- Turns a gearbox's half turn into 4 mm of lift for a clamp. A hanger rests on a ball bearing 626 (6 x 19 x 6 mm) that this part carries.
- Datum: the outer face of a 10 mm wall, outward positive. The gearbox shaft, 8 mm with a 0.5 mm flat, ends at −2.5 mm; the flat starts at −9 mm.
- The gearbox's face is at −10 mm. From there to −8 mm the bore round the shaft is 17 mm wide, then 24 mm.
- The bearing must sit from +2 to +8 mm. The hanger's inner face is at +1.8 mm, with a pocket for the bearing.
- This part and its bearing are fitted to the gearbox's shaft first, and must pass the 24 mm bore together.
- Load: up to 535 N across the bearing, and 0.65 N m. Slow, indoors.
- 400 a year.

A lift of 4 mm in half a turn means a throw of 2 mm. The bearing then sweeps 2 × (2 + 9.5) = 23 mm, which still passes the 24 mm bore.

The hub is 16 mm across, to run inside the 17 mm ring, and 10.5 mm long. Its blind bore, 8.02 mm wide and 7 mm deep, takes the shaft. An M3 set screw bears on the flat; the wall there is 4 mm, so a 4 mm screw ends about flush.

An 8 mm collar, 0.8 mm high, lifts the bearing off the hub. It touches only the inner ring.

The pin is ground to 6.006 mm for a press fit. At its root 535 N acts on a 3 mm lever: 1605 N mm on a 6 mm section gives 76 MPa, which is modest for steel C45.

Hub and bore are turned from bar, and the offset pin is then milled. Blackening keeps light rust off without spoiling the fits.

The part in build123d (millimetres):

```python
"""Eccentric. z = 0 is the hub's inner end, at -9.3 mm from the wall's outer face; +z points outward."""

from build123d import *

THROW = 2
ECCENTRIC_HUB, ECCENTRIC_COLLAR, ECCENTRIC_PIN, ECCENTRIC_BORE = (16, 10.5), (8, 0.8), (6, 6), (8.02, 7)  # across, long
ROLLER_FIT = 0.006
XP = (1, 0, 0)
YP = (0, 1, 0)
ZP = (0, 0, 1)
CUT = Mode.SUBTRACT


def size(span):
    return span[1] - span[0]


PLANES = {"x": Plane.YZ, "y": Plane.XZ, "z": Plane.XY}
WAYS = {"x": XP, "y": YP, "z": ZP}


def sketch_plane(axis, at):
    return PLANES[axis].offset(-at if axis == "y" else at)


def rounds(axis, span, centres, d, mode=CUT):
    with BuildSketch(sketch_plane(axis, span[0])) as shape:
        with Locations(*centres):
            Circle(d / 2)
    extrude(shape.sketch, amount=size(span), dir=WAYS[axis], mode=mode)


grinding_stock = 0

with BuildPart() as eccentric:
    hub, collar = ECCENTRIC_HUB[1], ECCENTRIC_HUB[1] + ECCENTRIC_COLLAR[1]
    rounds("z", (0, hub), [(0, 0)], ECCENTRIC_HUB[0], Mode.ADD)
    rounds("z", (hub, collar), [(0, THROW)], ECCENTRIC_COLLAR[0], Mode.ADD)
    rounds("z", (collar, collar + ECCENTRIC_PIN[1]), [(0, THROW)], ECCENTRIC_PIN[0] + ROLLER_FIT + 2 * grinding_stock, Mode.ADD)
    rounds("z", (0, ECCENTRIC_BORE[1]), [(0, 0)], ECCENTRIC_BORE[0])
    rounds("y", (0, 9), [(0, 3.5)], 3)  # M3 set screw

result = eccentric.part
```
